Hinge shaft under the chassis of a self-driving shopping cart. Both wheel arms turn on it, and it must keep the two wheels parallel. x is measured from the cart's centre.

- Each arm has plastic bushes of 16 mm bore with 24 mm flanges. Over the flanges it spans x 119 to 181 on each side.
- The arms need a little end play, at most 0.5 mm, and are retained by 24 mm washers with M8 screws.
- The shaft hangs from two vertical M8 bolts at x ±52, against flat spacers 24 mm wide. The spacers end 10 mm above the shaft's axis.
- Load at the middle of each arm (x ±150): 182 N level and 104 N up, with couples of 15 N m in the level plane and 24 N m in the upright one.
- Slow swinging, 5° each way, near a wet floor. 100 a year.

One continuous shaft keeps both hinges in line; two stub pins would depend on how well each was mounted.

I start from 20 mm square bar in C45. Its flat top seats on the spacers, and only the ends are turned. The step from square to round, at x 119, is the thrust face for the inner flange.

Each journal is 15.94 mm in diameter, which leaves 0.06 mm in the bush. It is 62.3 mm long, so the washer on the shaft's end leaves 0.3 mm of play.

The root of the journal is the weakest section. There, 31 mm from the load, the moments are 27 N m upright and 21 N m level, or 34 N m together. On 398 mm³ that is 86 MPa, well within C45.

The ends are tapped M8, 20 mm deep. Two 9 mm cross holes take the hanging bolts. Nickel plating protects the journals from rust that would wear the bushes.

The part in CadQuery (millimetres):

```python
"""Rocker shaft. Along z from one end; both rockers turn on it, so that the wheels stay parallel."""

import cadquery as cq

SIDES = (-1, 1)
CLEAR = {3: 3.4, 4: 4.5, 5: 5.5, 6: 6.6, 8: 9}  # clearance holes


def pairs(*points):
    """Each point on the left and on the right."""
    return [(side * x, *rest) for x, *rest in points for side in SIDES]


ROCKER_X = 150
ROCKER_W = 60
ROCKER_Y = -122
SHAFT_PILLARS = pairs((52, ROCKER_Y))
BUSH = (16, 18, 17, 24, 1)  # bore, seat, length, flange, flange thickness
SHAFT_BAR, JOURNAL_D, END_PLAY, SHAFT_THREAD = 20, 15.94, 0.3, 20  # square bar with turned ends
JOURNAL_L = ROCKER_W + 2 * BUSH[4] + END_PLAY
SHAFT_X = ROCKER_X - ROCKER_W / 2 - BUSH[4] + JOURNAL_L  # its ends
PITCH = {3: 0.5, 4: 0.7, 5: 0.8, 6: 1, 8: 1.25}
CORE = {3: 2.5, 4: 3.3, 5: 4.2, 6: 5, 8: 6.8}  # tap drills


def tapped(d, depth):
    """A blind thread down from the origin, and the tap drill three pitches deeper."""
    drill = cq.Workplane("XY").circle(CORE[d] / 2).extrude(-(depth + 3 * PITCH[d]))
    return cq.Workplane("XY").circle(d / 2).extrude(-depth).union(drill)


thread = tapped(8, SHAFT_THREAD)
pillar_holes = (
    cq.Workplane("YZ")
    .pushPoints([(0, SHAFT_X + x) for x, _ in SHAFT_PILLARS])
    .circle(CLEAR[8] / 2)
    .extrude(SHAFT_BAR, both=True)
)

shaft = (
    cq.Workplane("XY")
    .circle(JOURNAL_D / 2)
    .extrude(2 * SHAFT_X)
    .edges("%CIRCLE")
    .chamfer(0.5)
    .union(
        cq.Workplane("XY")
        .box(SHAFT_BAR, SHAFT_BAR, 2 * (SHAFT_X - JOURNAL_L))
        .translate((0, 0, SHAFT_X))
    )
    .cut(thread.translate((0, 0, 2 * SHAFT_X)))
    .cut(thread.rotate((0, 0, 0), (1, 0, 0), 180))
    .cut(pillar_holes)
)

result = shaft
```
